- Sets the rolling force of one arm on a capping head by pushing a steel finger that winds up a torsion bar. The fitter trims it by hand with a screwdriver.
- Sits in a lever tail 8 mm thick, threaded M6 × 0.75, with a recess 12.5 mm across and 1 mm deep in the outer face.
- Touches the finger 10.8 mm behind that outer face at the normal setting. It must be able to go about 1.2 mm further and then stop by itself.
- The finger is hardened, has a 3.2 mm neck hollowed to an 8 mm radius, and lies 14° off square to the screw. The screw's end must keep it from sliding out.
- Push: 300 N normally, 420 N at most.
- A brass-tipped M4 screw locks the thread from the side.
- Washed daily; 900 a year.

The end of this screw meets a leaning finger, so a flat end would bear on its edge. I dome it to a 6 mm radius. That is smaller than the neck's 8 mm hollow, so the dome settles into the neck and holds the finger in place.

The contact is small and carries up to 420 N, so the screw is 420 stainless, turned, then hardened all through: left soft, 420 would rust in the daily wash. The 4.8 mm core itself is pressed with only 23 MPa. The finger, which leans 19° by the time the head is down, also pushes off centre and bends the core; that makes about 80 MPa in all, still little for this steel.

From under the head to the tip is 11 mm. At the normal setting that leaves the head 1.2 mm above the recess's floor, which is then the stop for the highest force. A relief 1.3 mm wide under the head lets the thread run in that far.

The head is 12 mm across and 3.6 mm high, with a slot 1.6 mm wide and deep. The broad head makes part turns easy to see, and a 1.5 mm chamfer takes off its outer corner.

The model, in CadQuery:

```python
"""Setting screw, tip down. z = 0 is the underside of the head, 0.2 mm outside the tail's outer face at the normal setting."""

import cadquery as cq

EDGE = 0.5
SET_HEAD_D = 12
SET_HEAD_H = 3.6
SET_SLOT = 1.6
SET_THREAD = 6
SET_L = 11
SET_CORE = 4.8
SET_RELIEF_W = 1.3
SET_TIP_L = 1.5
SET_TIP_R = 6


def dome(d):
    """The height of the domed tip at diameter d."""
    return SET_TIP_R - (SET_TIP_R ** 2 - d ** 2 / 4) ** 0.5 - SET_L


tip = SET_TIP_L - SET_L
screw = (
    cq.Workplane("XZ")
    .moveTo(0, -SET_L)
    .threePointArc((SET_CORE / 4, dome(SET_CORE / 2)), (SET_CORE / 2, dome(SET_CORE)))
    .lineTo(SET_CORE / 2, tip)
    .lineTo(SET_THREAD / 2, tip + EDGE)
    .lineTo(SET_THREAD / 2, -SET_RELIEF_W)
    .lineTo(SET_CORE / 2, -SET_RELIEF_W)
    .lineTo(SET_CORE / 2, 0)
    .lineTo(SET_HEAD_D / 2, 0)
    .lineTo(SET_HEAD_D / 2, SET_HEAD_H)
    .lineTo(0, SET_HEAD_H)
    .close()
    .revolve(360, (0, 0), (0, 1))
    .faces(">Z").edges("%CIRCLE").chamfer(3 * EDGE)
)
slot = (
    cq.Workplane("XY", origin=(0, 0, SET_HEAD_H - SET_SLOT))
    .box(SET_HEAD_D, SET_SLOT, SET_SLOT, centered=(True, True, False))
)

result = screw.cut(slot)
```
